The servo needs a label with its type on the top of its case. There is a flat recess for it in black ABS, 9.5 x 5.9 mm with corners of R0.3, and 0.15 deep. Fingers rub over it when the servo is fitted, so the label must not stand out of the recess. A little gear grease may touch it too, and it should stay on for the life of the servo. It is placed by hand, last of all, on 300,000 servos a year.

Self-adhesive PET film suits this: grease doesn't soften it, and it comes on a roll that a steel-rule die cuts quickly and cheaply.

The film is 0.1 thick, so it lies 0.05 below the rim of the recess and nothing can catch its edge. At 9.0 x 5.5 it has 0.25 of room at each end and 0.2 at each side, enough to place it by hand without an edge riding up the wall. The corners are R0.8, because sharp corners are the first to lift. They also clear the R0.3 corners of the recess.

The model, in build123d:

```python
"""Label."""

from build123d import *

LABEL_W, LABEL_L, LABEL_T, LABEL_R = 9.0, 5.5, 0.1, 0.8

with BuildPart() as label:
    with BuildSketch():
        RectangleRounded(LABEL_W, LABEL_L, LABEL_R)
    extrude(amount=LABEL_T)

result = label.part
```
